For service, a patrol robot's electronics and battery must be reached by removing a single body panel, by hand, outdoors. Taking x rearward from the front axle and heights above the ground: the panel closes an opening in the front shell that starts at x = 88 and is up to 368 mm wide. It then runs back over the tail to about x = 545. A mast collar ends at x = 56. A bar bonded over the opening's front edge, 192 mm wide, stands 2.7 mm above the front shell and carries a foam strip for the panel to press on. Equipment and cables below it reach heights of 358 mm at x = 123, 365 from x = 186 and 380 at x = 280. M4 threads are provided at x = 94, y = ±75; x = 320, y = ±172; and x = 414, y = ±109. Rain must run off. One hundred are made a year.

The panel is one piece of ABS with a 3 mm wall, formed over a raised tool, routed and painted. One forming tool is affordable at this volume, and a single piece has no seam above the electronics.

Its front laps over the front shell with a 0.8 mm gap for a foam tape. On the flanks water has to climb to get in. At the front the shell falls by some 0.5 mm towards the opening, so there the tape must keep water out, backed by the bar and its foam strip. From there the top rises to about 418 mm at x = 230 and on to a hump of about 455 mm, which leaves some 30 mm or more over equipment and cables. Between hump and tail the top dips to 452 mm in the middle at x = 450. Its creases lie at 451 mm there, so that rain runs off sideways; at 453 mm they would hold back a puddle about 0.3 mm deep on level ground.

Stretched sheet does not fill a sharp lip. The front edge is therefore bevelled at 50° from upright and the tail at 66°, while the flanks keep 4° of draft. Six 5 mm holes take M4 screws, all driven from outside, so one key opens the robot.

The model, in FreeCAD:

```python
"""Rear cover. The deck is the front shell that it laps over."""

import math
import FreeCAD as App
import Part
from FreeCAD import Vector

SIDES = (-1, 1)  # left, right
X, Y, Z = Vector(1, 0, 0), Vector(0, 1, 0), Vector(0, 0, 1)


def both_sides(half):
    """A plan outline from its half at +y."""
    return [(p[0], -p[1], *p[2:]) for p in half] + [p for p in half[::-1] if p[1]]


def outline(points):
    """A wire from corners (u, v) or (u, v, radius)."""
    runs = []
    for before, here, after in zip(points[-1:] + points[:-1], points, points[1:] + points[:1]):
        p = Vector(*here[:2])
        if len(here) < 3 or not here[2]:
            runs.append([p])
            continue
        a, b = (Vector(*before[:2]) - p).normalize(), (Vector(*after[:2]) - p).normalize()
        half = math.acos(a.dot(b)) / 2
        leg = here[2] / math.tan(half)
        runs.append([p + a * leg, p + (a + b).normalize() * (here[2] / math.sin(half) - here[2]), p + b * leg])
    edges = []
    for run, following in zip(runs, runs[1:] + runs[:1]):
        if len(run) == 3:
            edges.append(Part.Arc(*run).toShape())
        if (run[-1] - following[0]).Length > 1e-6:
            edges.append(Part.makeLine(run[-1], following[0]))
    return Part.Wire(edges)


def prism(points, start, end, along="z"):
    """An outline extruded from start to end: (x, y) along z, (x, z) along y."""
    way, turn = {"z": (Z, App.Rotation()), "y": (Y, App.Rotation(X, 90))}[along]
    face = Part.Face(outline(points))
    face.Placement = App.Placement(way * start, turn)
    return face.extrude(way * (end - start))


def drilled(at, way, d, depth):
    """What a drill takes out, point included."""
    r = d / 2
    profile = [Vector(0, 0, -1), Vector(r, 0, -1), Vector(r, 0, depth), Vector(0, 0, depth + 0.6 * r), Vector(0, 0, -1)]
    drill = Part.Face(Part.makePolygon(profile)).revolve(Vector(0, 0, 0), Z, 360)
    drill.Placement = App.Placement(at, App.Rotation(Z, way))
    return drill


def shifted(points, by, closed=True):
    """A polyline moved to its left, corner radii following."""
    out = []
    for k, here in enumerate(points):
        p = Vector(*here[:2])
        a = (p - Vector(*points[k - 1][:2])).normalize()
        b = (Vector(*points[(k + 1) % len(points)][:2]) - p).normalize()
        if not closed:
            a, b = (b if k == 0 else a), (a if k == len(points) - 1 else b)
        q = p + Z.cross(a + b) * (by / (1 + a.dot(b)))
        radius = here[2] if len(here) > 2 else 0
        out.append((q.x, q.y, radius and max(radius - by * math.copysign(1, a.cross(b).z), 0.5)))
    return out


SHELL = 3
SHELL_DRAFT, SEAM, STEEP = 4, 0.8, 1.06  # the edge walls are that much thicker than the top
DECK_ROWS = [(-100, 378, 62, 375, 150, 322, 5), (-50, 381, 76, 379, 180, 318, 5), (0, 383, 90, 381, 200, 317, 6), (70, 383, 104, 380, 210, 315, 7),
             (150, 379, 116, 376, 218, 310, 10), (230, 378, 128, 375, 224, 303, 12), (320, 378, 140, 374, 229, 295, 14)]
COVER_ROWS = [(60, 391, 92, 389, 102, 387, 214, 322, 7), (110, 390, 104, 388, 114, 385, 215, 325, 8), (170, 396, 112, 394, 122, 391, 216, 324, 8),
              (230, 418, 114, 416, 125, 412, 220, 320, 10), (295, 453, 114, 451, 128, 446, 223, 314, 16), (350, 455, 110, 453, 126, 448, 207, 316, 16),
              (410, 453, 102, 452, 117, 448, 171, 345, 11), (450, 452, 96, 451, 108, 448, 142, 365, 6), (500, 460, 88, 465, 101, 454, 122, 378, 3),  # the dip at 450 drains over its creases
              (550, 472, 76, 480, 89, 466, 106, 388, 2)]
COVER_PLAN = [(69, 108, 25, 381), (124, 190, 45, 341), (312, 220, 30, 322), (424, 133, 120, 405), (499, 104, 14, 452), (550, 0, 70, 461)]
FRONT_BEVEL = [(70.7, 107.5, 10, 383), (900, 521, 0, 383)]  # the sheet takes no sharp lip here
TAIL_BEVEL = [(0, 160, 0, 462), (447, 160, 0, 462), (550, 0, 70, 462)]  # nor at the tail
RIM, RIM_T = 1.4, 2.9  # how far the wall's foot lies inside the plan, and the flange's thickness; the router leaves 3.8 of flange on the flanks
COVER_TRIM = shifted(both_sides([p[:3] for p in COVER_PLAN]), -2.4)
COVER_EDGE = [(40, 322), (310, 322, 30), (368, 359, 100), (424, 405, 25), (468, 409, 6), (494, 452, 3), (600, 468)]


def flowing(rows, count):
    """Rows at even steps, on curves that pass through the given ones without overshoot."""
    steps = [b[0] - a[0] for a, b in zip(rows, rows[1:])]
    rates = [[(v - u) / h for u, v in zip(a, b)] for a, b, h in zip(rows, rows[1:], steps)]
    slopes = [rates[0], *([2 * p * q / (p + q) if p * q > 0 else 0 for p, q in zip(a, b)] for a, b in zip(rates, rates[1:])), rates[-1]]
    out = []
    for i in range(count):
        s, k = i * sum(steps) / (count - 1), 0
        while k < len(steps) - 1 and s > steps[k]:
            s, k = s - steps[k], k + 1
        t, h = s / steps[k], steps[k]
        out.append([(1 + 2 * t) * (1 - t) ** 2 * a + t * (1 - t) ** 2 * h * p + t * t * (3 - 2 * t) * b + t * t * (t - 1) * h * q
                    for a, b, p, q in zip(rows[k], rows[k + 1], slopes[k], slopes[k + 1])])
    return out


def crowned(rows, inset, count):
    """A loft with a crowned top, creases and bulging flanks, inset below its outer face."""
    rails = []
    for x, middle, *sizes, bulge in flowing(rows, count):
        points = [Vector(x, 0, middle), *(Vector(x, y, z) for y, z in zip(sizes[::2], sizes[1::2]))]
        points[-1:-1] = [(points[-2] + points[-1]) * 0.5 + X.cross(points[-1] - points[-2]).normalize() * bulge]
        rails.append(points)
    sections = []
    for i, points in enumerate(rails):
        chords = [(b - a).normalize() for a, b in zip(points, points[1:])]
        flank = (points[-1] - points[-3]).normalize()
        turn = lambda way, about: about * (2 * way.dot(about)) - way
        arriving = [Y, turn(Y, chords[0]), *chords[1:-2], flank, turn(flank, chords[-1])]
        leaving = [Y, *chords[1:-2], turn(flank, chords[-2]), flank, turn(flank, chords[-1])]
        right = []
        for k, (p, a, b) in enumerate(zip(points, arriving, leaving)):
            along = rails[min(i + 1, count - 1)][k] - rails[max(i - 1, 0)][k]
            m, n = along.cross(a).normalize(), along.cross(b).normalize()
            move = (m + n) * (-inset / (1 + m.dot(n)))
            right.append(p + move - along * (move.x / along.x))
        right.append(Vector(right[-1].x, right[-1].y + 8, 270 - inset))
        left = [Vector(p.x, -p.y, p.z) for p in right]
        flanks = []
        for half in (right, left):
            flanks.append([*(Part.makeLine(a, b) for a, b in zip(half[1:-4], half[2:-3])), Part.Arc(*half[-4:-1]).toShape(), Part.makeLine(*half[-2:])])
        top, bottom = Part.Arc(left[1], right[0], right[1]).toShape(), Part.makeLine(right[-1], left[-1])
        sections.append(Part.Wire([top, *flanks[0], bottom, *flanks[1][::-1]]))
    return Part.makeLoft(sections, True, False, False, 8)


def drafted(plan, inset, lean=SHELL_DRAFT, z0=275, z1=490):
    """A plan outline that leans in as it rises."""
    points, heights = both_sides([p[:3] for p in plan]), [p[3] for p in both_sides(plan)]
    wires = []
    for z in (z0, z1):
        moved = [shifted(points, inset + (z - h) * math.tan(math.radians(lean)))[k] for k, h in enumerate(heights)]
        wire = outline([(*p[:2], q[2]) for p, q in zip(moved, shifted(points, inset))])
        wire.translate(Vector(0, 0, z))
        wires.append(wire)
    return Part.makeLoft(wires, True, True)


def below(edge, lift=0, reach=300):
    """All that lies under a line of the side view."""
    line = shifted(edge, lift, closed=False)
    return prism([(line[0][0], 240), (line[-1][0], 240), *line[::-1]], -reach, reach, "y")


def cover_body(inset):
    cover = crowned(COVER_ROWS, inset, 26)
    cover = cover.common(drafted(COVER_PLAN, RIM + STEEP * inset))
    cover = cover.common(drafted(TAIL_BEVEL, 2.5 * inset, 66, 300, 480))
    return cover.common(drafted(FRONT_BEVEL, 1.6 * inset, 50, 310, 485))


def shell_seat(body, x, y):
    """Where a screw's head lies on the shell, and the way it faces."""
    inside = body.common(Part.makeLine(Vector(x, y, 0), Vector(x, y, 600)))
    point = max((v.Point for v in inside.Vertexes), key=lambda p: p.z)
    face = min(body.Faces, key=lambda f: f.distToShape(Part.Vertex(point))[0])
    normal = face.normalAt(*face.Surface.parameter(point))
    return point, normal * math.copysign(1, normal.z)


SHELL_SCREWS = {"rear": (320, 172), "tail": (414, 109), "seam": (94, 75)}


def shell_holes(body):
    seats = [shell_seat(body, x, s * y) for x, y in SHELL_SCREWS.values() for s in SIDES]
    return [drilled(point, -normal, 5, SHELL + 1) for point, normal in seats]


body = cover_body(0)
cover = below(COVER_EDGE, RIM_T).fuse(crowned(DECK_ROWS, -SEAM - RIM_T, 12))
cover = cover.common(prism(COVER_TRIM, 250, 500))
cover = cover.fuse(body)
cover = cover.cut(below(COVER_EDGE))
cover = cover.cut(cover_body(SHELL))
cover = cover.cut(crowned(DECK_ROWS, -SEAM, 12))
for drill in shell_holes(body):
    cover = cover.cut(drill)

result = cover.removeSplitter()
Part.show(result)
```
